To switch a microscope's image from eyepiece to camera, a slide moves 14 to the left in a 16 bore through an anodised aluminium block, whose faces are 26 either side of the beam; it must stay where it is put. Pushed in, it leaves the 10 wide beam free; pulled out, it brings a prism into it, 10 long and with its base 4 below the bore's axis, which sends the light up through a 10 passage above. The beam rises at 15 degrees toward the eyepiece, and the prism's base lies parallel to it. Positions are from the beam with the slide pushed in: a vertical stop screw, 3 across, stands 22 to the right with its tip 6.5 above the axis, and a pull rod with an M3 thread 4 long meets the slide 15 to the left, 4.5 off the axis toward the eyepiece; it runs dry, moved by a finger, and 120 are built each year.

The slide is a round bar with two stations 14 apart: a 10 cross hole for the free beam and a notch 10.2 long for the prism. The notch is open at the top, where the light leaves, and its floor is the prism's seat.

It is turned from brass, which slides dry in anodised aluminium, to 15.95 for 0.05 of play. At 56 long it fills the whole bore when pulled out.

A groove 3.1 wide and 17 long runs under the 3 mm stop screw. As the screw is vertical and the beam slants, the groove is turned 15 degrees from the middle of the notch's opening, toward the eyepiece. It ends the travel after 14 both ways and keeps the prism upright.

An O-ring of 1 mm cord holds the slide in place. Its groove has a root of 14.3, which squeezes the cord to 0.85. It lies 8 left of the beam and travels to 22, so it never crosses a light passage or leaves the bore.

The M3 hole is threaded 6 deep for the pull rod.

The model, in FreeCAD:

```python
"""Prism slide, pushed in. The origin is where the beam crosses the bore's axis; x runs along the beam toward the eyepiece, y down and square to the beam, z to the right."""

import FreeCAD as App
import Part
from FreeCAD import Vector

X, Y, Z = Vector(1, 0, 0), Vector(0, 1, 0), Vector(0, 0, 1)
BEAM_ANGLE = 15
PLAY = 0.05  # running fits, taken off the shaft

PLUG_D = 16
BEAM_D = 10
PRISM_TRAVEL, PRISM_SLIDE_END, PRISM_SEAT, PULL_OFFSET, PRISM_STOP_X, STOP_GROOVE_W = 14, -15, 4, 4.5, 22, 3.1
PRISM_RING_ON = -8
PRISM_RING_ROOT = 14.3
PRISM_RING_W = 1.5
STOP_GROOVE_ON = Vector(0, 1.8 - PLUG_D / 2, PRISM_STOP_X + PRISM_TRAVEL / 2)
STOP_GROOVE_RUN = PRISM_TRAVEL + 3 - STOP_GROOVE_W

# Shaft
slide = Part.makeCylinder((PLUG_D - PLAY) / 2, 41 - PRISM_SLIDE_END, Vector(0, 0, PRISM_SLIDE_END))

# Ring groove
ring_base = Vector(0, 0, PRISM_RING_ON - PRISM_RING_W / 2)
ring = Part.makeCylinder(PLUG_D / 2, PRISM_RING_W, ring_base)
ring = ring.cut(Part.makeCylinder(PRISM_RING_ROOT / 2, PRISM_RING_W, ring_base))
slide = slide.cut(ring)

# Beam bore
slide = slide.cut(Part.makeCylinder(BEAM_D / 2, 2 * PLUG_D, Vector(-PLUG_D, 0, 0), X))

# Prism seat
slide = slide.cut(Part.makeBox(2 * PLUG_D, PRISM_SEAT + PLUG_D, 10.2, Vector(-PLUG_D, -PLUG_D, PRISM_TRAVEL - 5.1)))

# Stop groove, a slot along the shaft
r, h = STOP_GROOVE_W / 2, STOP_GROOVE_RUN / 2
p1, p2, p3, p4 = [STOP_GROOVE_ON + Vector(x, 0, z) for x, z in ((-r, -h), (r, -h), (r, h), (-r, h))]
slot = Part.Wire([
    Part.Arc(p1, STOP_GROOVE_ON + Vector(0, 0, -h - r), p2).toShape(),
    Part.LineSegment(p2, p3).toShape(),
    Part.Arc(p3, STOP_GROOVE_ON + Vector(0, 0, h + r), p4).toShape(),
    Part.LineSegment(p4, p1).toShape(),
])
groove = Part.Face(slot).extrude(Y * -2)
slide = slide.cut(groove.rotated(Vector(0, 0, 0), Z, BEAM_ANGLE))

# Stepped pull hole
pull = Vector(PULL_OFFSET, 0, PRISM_SLIDE_END)
slide = slide.cut(Part.makeCylinder(3 / 2, 6, pull))
slide = slide.cut(Part.makeCylinder(2.5 / 2, 7.5, pull))

result = slide
Part.show(result)
```
